Each shelf of a laboratory freezer is a wire deck on a stiff outer frame. This is the frame. It rests on four clips and lifts out by hand.

Positions are from the chamber's rear wall and centreline.

- Clips at the front: 633 mm from the rear wall, with cradles 287 mm either side of the centreline. Clips at the rear: 265 mm either side, with cradles 18 mm from the wall. Each clip is 1.5 mm thick, and its cradle is round, 9.7 mm in diameter.
- Way out: the open door's gasket stands 293.7 mm from the centreline. The shut door is 723 mm from the rear wall.
- Deck: 24 wires run front to back on top, and two cross bars join the sides.
- Cargo: cryoboxes of 133 x 133 mm, four by four, 300 N in all, spread evenly.
- -25 °C, damp at defrosting, detergent and 70% ethanol.
- 12,000 a year.

Four cradles and a deck to be welded on suggest one closed loop of round rod. I bend it from 9.5 mm S235 rod, which suits the cradles and welds readily to the wires. The ends meet in the middle of the back and are butt-welded. White powder coat follows once the deck is on, so it covers the welds too.

The loop measures 574 x 660 mm between rod centres. Its outer edge is then 292 mm from the centreline, and passes the open door's gasket with about 2 mm to spare. Sixteen boxes take 532 x 532 mm.

The side rods carry the load over the 615 mm between clips. With half of it on each: 150 x 615 / 8 / 85 = 136 MPa, against 235 MPa yield. An 8 mm rod would see 229 MPa.

The corners are bent to 20 mm at the rod's centre. The rear rod is thus straight out to 267 mm, just past the clips at 265 mm.

The model, in CadQuery:

```python
"""Shelf frame. The origin is the loop's middle, on the centreline and 348 mm from the chamber's rear wall; +Y points to the rear."""

import cadquery as cq

ROD = 9.525
SHELF_W = 574
SHELF_D = 660
SHELF_R = 20

x, y = SHELF_W / 2, SHELF_D / 2
radius = SHELF_R
d = ROD

path = (
    cq.Workplane("XY")
    .moveTo(0.05, y)
    .lineTo(x - radius, y)
    .tangentArcPoint((x, y - radius), relative=False)
    .lineTo(x, -y + radius)
    .tangentArcPoint((x - radius, -y), relative=False)
    .lineTo(-x + radius, -y)
    .tangentArcPoint((-x, -y + radius), relative=False)
    .lineTo(-x, y - radius)
    .tangentArcPoint((-x + radius, y), relative=False)
    .lineTo(-0.05, y)
    .wire()
)

result = cq.Workplane("YZ", origin=(0.05, y, 0)).circle(d / 2).sweep(path)
```
